One shaft carries the rotor, two milling cutters and the fan of a hand-guided machine at 2,780 rpm. All positions are in mm rearward from the front housing's face; minus is forward.

- Cutters: bore 22, clamped as a pack from -76.5 to -40.5 by an M10 x 25 screw through a 4 mm washer, driven by a 6 x 6 x 32 key.
- A spanner must hold the shaft between -40.5 and -28.
- Cap with a 30.6 bore at -28 to -25.5; seal lip for 30 at -24.5 to -17.5.
- Bearing 30 x 62 x 16 at 2 to 18, located both ways.
- Rotor: bore 28, at 83 to 173, pressed on from the rear.
- Bearing 20 x 47 x 14 at 200.5 to 214.5.
- Housing hole of 19.5 at 217 to 221.
- Fan: hub at 226 to 246, bore 15.9 with a flat 6.5 from the axis, pressed on and kept by a circlip.
- Load: 5.5 Nm, and up to 1,000 N sideways at -54.

Yearly need: 1,500.

Everything is pressed or slid on from one end or the other, so the diameters step down both ways from a 36 mm collar between front bearing and rotor.

The worst bending is at the front bearing: 1,000 N x 64 mm = 64 Nm, or 24 MPa in 30 mm. Strength is ample; 42CrMo4 gives seats and keyway that wear well. The shaft is turned and milled, and the bearing seats are ground 0.01 mm over size. The seal's track, -24.5 to -17.5, is plunge-ground as well, at 29.96 mm: the spiral marks of turning would wear the lip and pump grease past it. The rotor seat is 28.05 mm for a firm press.

The front bearing sits between the collar and a circlip groove, which locates it both ways. The arbor ends at -76, so the washer clamps the cutters and not the shaft. The keyway is open at the front and ends round, 3.5 mm short of the shoulder. It leaves 2.5 mm over the M10 thread.

Two flats, 26 mm across and 12.5 mm long, take the spanner just behind the cutters. A flat at the rear drives the fan, against a shoulder at 226.

CAD program (OpenSCAD, mm):

```openscad
// Spindle.

$fn = 96;

eps = 0.01;

CORE_AT = 83;
CORE_L = 90;
FRONT_BEARING = [30, 62, 16];
FRONT_BEARING_AT = 2;
REAR_HOLE = 19.5;
REAR_BEARING = [20, 47, 14];  // 6204 C3
REAR_BEARING_AT = 200.5;
FAN_AT = 226;
FAN_HUB = 20;
FAN_SEAT = 16;
FAN_FLAT = 6.5;
FAN_CLIP_AT = FAN_AT + FAN_HUB + 0.2;
SPINDLE_FROM = -76;
SPINDLE_TO = 250;
SHOULDER_AT = -40.5;
ARBOR_D = 22;
COLLAR_D = 36;
ROTOR_BORE = 28;
FLATS_AF = 26;
FLATS_L = 12.5;
END_THREAD = 25;
FRONT_GROOVE = [28.6, 1.6];  // DIN 471 for 30 and 16 mm
FAN_GROOVE = [15.2, 1.1];
KEY_W = 6;
KEY_L = 32;
KEY_FLOOR = 7.5;
CHAMFER = 0.5;

// Diameter and end of each step; the bearing, rotor and fan seats are press fits.
spindle_steps = [
    [ARBOR_D - 0.02, SHOULDER_AT],
    [FRONT_BEARING[0] - 0.04, FRONT_BEARING_AT],
    [FRONT_BEARING[0] + 0.01, FRONT_BEARING_AT + FRONT_BEARING[2]],
    [COLLAR_D, CORE_AT],
    [ROTOR_BORE + 0.05, CORE_AT + CORE_L],
    [26, REAR_BEARING_AT],
    [REAR_BEARING[0] + 0.01, REAR_BEARING_AT + REAR_BEARING[2]],
    [REAR_HOLE - 1, FAN_AT],
    [FAN_SEAT, SPINDLE_TO]
];

// Chamfer on a step of radius r beside one of radius next; tiny steps stay sharp.
function edge(r, next) = r - next > CHAMFER ? CHAMFER : 0;

// Half section of a round bar from z = start, in steps of (diameter, end).
module stepped(start, steps) {
    last = len(steps) - 1;
    polygon([
        [0, start],
        for (i = [0 : last])
            let (
                r = steps[i][0] / 2,
                from = i == 0 ? start : steps[i - 1][1],
                to = steps[i][1],
                a = edge(r, i == 0 ? 0 : steps[i - 1][0] / 2),
                b = edge(r, i == last ? 0 : steps[i + 1][0] / 2)
            )
            each [
                if (a > 0) [r - a, from],
                [r, from + a],
                [r, to - b],
                if (b > 0) [r - b, to]
            ],
        [0, steps[last][1]]
    ]);
}

// Half section of a retaining ring groove of (diameter, width).
module groove(size, z) {
    translate([size[0] / 2, z])
        square([20 - size[0] / 2, size[1]]);
}

module keyway() {
    translate([KEY_FLOOR, 0, SPINDLE_FROM])
        hull()
            for (z = [-1, 1] * (KEY_L - KEY_W / 2))
                translate([0, 0, z])
                    rotate([0, 90, 0])
                        cylinder(d = KEY_W, h = KEY_W);
}

module flat() {
    translate([FLATS_AF / 2, -15, SHOULDER_AT - eps])
        cube([5, 30, FLATS_L + eps]);
}

module fan_flat() {
    translate([FAN_FLAT, -15, FAN_AT])
        cube([5, 30, 30]);
}

module end_hole() {
    translate([0, 0, SPINDLE_FROM - eps])
        cylinder(r = 5, h = END_THREAD + eps);
}

difference() {
    rotate_extrude()
        difference() {
            stepped(SPINDLE_FROM, spindle_steps);
            groove(FRONT_GROOVE, FRONT_BEARING_AT - FRONT_GROOVE[1]);
            groove(FAN_GROOVE, FAN_CLIP_AT);
        }

    keyway();

    for (a = [0, 180])
        rotate([0, 0, a])
            flat();

    fan_flat();
    end_hole();
}
```
